At the end of each drone arm, a motor has to be held on a thin carbon tube. 360 a year, each as light as possible.

Datum: where the rotor's axis crosses the arm's axis; the arm comes from -x, z up, mm.
- Arm tube: 50 outside, 48.4 inside, ends at x = -60, bonded. A 4 mm pin passes vertically through it at x = -70 and keeps the rotor upright.
- Motor: 87 in diameter, flat base 83 across at z = 12, four M4 screws from below on a 36 circle, on the diagonals. Its three leads come down at x = -31.
- Wires from the arm must get down to a controller below, whose top is at z = -23.
- The plastic housing has two ledges, y = 20 to 27 on each side, x = -46 to -39, with tops at z = -0.3. They should lie just under the mount. Out to y = 25.1, their top edge at x = -46 is bevelled at 45°, from z = -3 at x = -46 up to the top at x = -43.3, which leaves room for a 3 mm radius.
- Load: 120 N upward, pulsing twice a turn.

One end must fit a round tube and the other must be a flat seat. The mount is turned from 6061-T6 bar and then milled from above and below.

A hollow plug of 48.2 mm goes 24 mm into the tube with 0.1 mm of glue, and a 50 mm shoulder stops it. The cross pin sets the rotor upright and backs up the glue.

From x = -46 outward, only a slab from z = 0 to 12 remains. A pocket from below turns it into a channel: a 2 mm deck under the motor between side flanges, which rest just over the housing's ledges. The channel's depth gives stiffness for little weight. At its root the load is 120 × 46 = 5.5 N m, about 21 MPa on the plain section. The corners see more, and the load pulses, so the slab leaves the round body on 3 mm radii.

The pocket also opens the underside of the round body just beyond the tube, where the arm's wires drop out. An 18 mm hole passes the motor's leads.

The model, in build123d:

```python
"""Motor mount."""

import math
from build123d import *

GLUE = 0.2  # on the diameter of a bonded sleeve
M4_CLEAR = 4.5
TUBE_WALL = 0.8
ARM_D = 50
MOUNT_START, MOUNT_SHOULDER, MOUNT_BAND, MOUNT_BORE_END, MOUNT_STEP, MOUNT_END = -84, -60, 3, -48, -46, 20
MOUNT_BORE, MOUNT_DECK, MOUNT_UNDER, MOUNT_POCKET, MOUNT_POCKET_X = 46.2, 2, 0, (73, 40), -18.5
MOUNT_ROOT_R = 3  # where seat and flanges leave the round: the rotor shakes them twice a turn
CROSS_PIN_X = -70
CROSS_PIN_HOLE = 4.1
MOTOR_Z = 12
MOTOR_PCD = 36
sin = lambda degrees: math.sin(math.radians(degrees))
cos = lambda degrees: math.cos(math.radians(degrees))
polar = lambda r, degrees: (r * cos(degrees), r * sin(degrees))
square = lambda pcd: [polar(pcd / 2, a) for a in (45, 135, 225, 315)]


def holes(spots, d):
    """Circles at these spots, to be cut from a sketch."""
    return [Pos(*spot) * Circle(d / 2, mode=Mode.PRIVATE) for spot in spots]


def turned(profile, axis=Axis.Z):
    """A body of revolution from (radius, place along the axis) points, about z or x."""
    with BuildPart(mode=Mode.PRIVATE) as body:
        with BuildSketch(Plane.XZ if axis == Axis.Z else Plane.XY):
            Polygon(*[p if axis == Axis.Z else p[::-1] for p in profile], align=None)
        revolve(axis=axis)
    return body.part


PLUG_D = ARM_D - 2 * TUBE_WALL - GLUE
MOUNT_CENTRE_HOLE, MOUNT_POCKET_R, MOUNT_LEAD_HOLE, MOUNT_LEAD_X = 22, 7, 18, -31
MOUNT_PLUG = [(PLUG_D / 2 - 0.3, MOUNT_START), (PLUG_D / 2, MOUNT_START + 0.5), (PLUG_D / 2, MOUNT_SHOULDER), (ARM_D / 2, MOUNT_SHOULDER)]
MOUNT_NOSE = [(PLUG_D / 2 - 1, MOUNT_END), (PLUG_D / 2, MOUNT_END - 1), (PLUG_D / 2, MOUNT_SHOULDER + MOUNT_BAND + 1), (ARM_D / 2, MOUNT_SHOULDER + MOUNT_BAND)]

body = turned([(MOUNT_BORE / 2, MOUNT_START), *MOUNT_PLUG, *MOUNT_NOSE[::-1], (0, MOUNT_END), (0, MOUNT_BORE_END), (MOUNT_BORE / 2, MOUNT_BORE_END)], Axis.X)
with BuildPart() as mount:
    add(body)
    with BuildSketch(Plane.XZ):
        with Locations((MOUNT_STEP, MOTOR_Z)):
            RectangleRounded(100, 30, MOUNT_ROOT_R, align=(Align.MIN, Align.MIN))
        with Locations((MOUNT_STEP, MOUNT_UNDER)):
            RectangleRounded(100, 30, MOUNT_ROOT_R, align=(Align.MIN, Align.MAX))
    extrude(amount=ARM_D, both=True, mode=Mode.SUBTRACT)
    with BuildSketch(Plane.XY.offset(MOTOR_Z - MOUNT_DECK)):
        with Locations((MOUNT_POCKET_X, 0)):
            RectangleRounded(*MOUNT_POCKET, MOUNT_POCKET_R)
    extrude(amount=-40, mode=Mode.SUBTRACT)
    with BuildSketch(Plane.XY.offset(MOTOR_Z)):
        add(holes([(0, 0)], MOUNT_CENTRE_HOLE) + holes([(MOUNT_LEAD_X, 0)], MOUNT_LEAD_HOLE) + holes(square(MOTOR_PCD), M4_CLEAR))
    extrude(amount=-MOUNT_DECK, mode=Mode.SUBTRACT)
    with Locations((CROSS_PIN_X, 0, 0)):
        Cylinder(CROSS_PIN_HOLE / 2, 2 * ARM_D, mode=Mode.SUBTRACT)

result = mount.part
```
